- Closes one end of a manipulator's control console, which is welded to two arms on the machine's head, and carries the handle by which the operator guides it.
- Console: a folded steel channel, 110 mm deep and 70 mm high outside, 2 mm thick, with outer bends of radius 4.
- Handle: 22 mm across and 112 mm long, with a 28 mm collar and an M10 stud, nutted from inside.
- Thumb button: an air valve for a 22.5 mm panel hole, bezel 33 mm. A thumb must reach it without the hand leaving the handle.
- Load: a shove of 300 N on the handle, 60 mm out, in any direction.
- Both ends use the same part: 80 a year.

The outline copies the channel, 110 × 70 mm with 4 mm corners, so the end can be welded along the channel's three sides.

Handle and button share the middle line, 43 mm apart. That leaves 12.5 mm between collar and bezel: enough for a gripping hand not to press the button by accident, and short enough for a thumb. With both holes on that line, the same plate turned over fits the other end.

The channel's 2 mm would be soft under a handle. A shove of 300 N at 60 mm is 18 N m; half of it goes each way into the plate, and over the 59 mm of 4 mm steel beside the stud's hole that is about 57 N/mm². S235 takes it easily, and the valve's panel nut still clamps a 4 mm wall.

Laser cutting makes the outline, the 22.5 mm hole and the 11 mm stud hole in one go.

CAD program (CadQuery, mm):

```python
"""Console end."""

import cadquery as cq

CLEAR = {4: 4.5, 5: 5.5, 6: 6.6, 8: 9, 10: 11, 12: 13.5, 16: 17.5}
PANEL_HOLE = 22.5
DESK_L = 110
DESK_H = 70
DESK_T = 2
DESK_BEND = 2
DESK_END_T = 4
THUMB_X = 42
HANDLE_X = 85


def plate(w, h, radius, thick, *patterns):
    """A rounded plate with patterns (diameter, places) of through holes."""
    part = cq.Workplane("XY").rect(w, h).extrude(thick).edges("|Z").fillet(radius)
    for d, places in patterns:
        holes = cq.Workplane("XY").pushPoints(places).circle(d / 2).extrude(thick)
        part = part.cut(holes)
    return part


result = plate(
    DESK_L,
    DESK_H,
    DESK_BEND + DESK_T,
    DESK_END_T,
    (PANEL_HOLE, [(THUMB_X - DESK_L / 2, 0)]),
    (CLEAR[10], [(HANDLE_X - DESK_L / 2, 0)]),
)
```
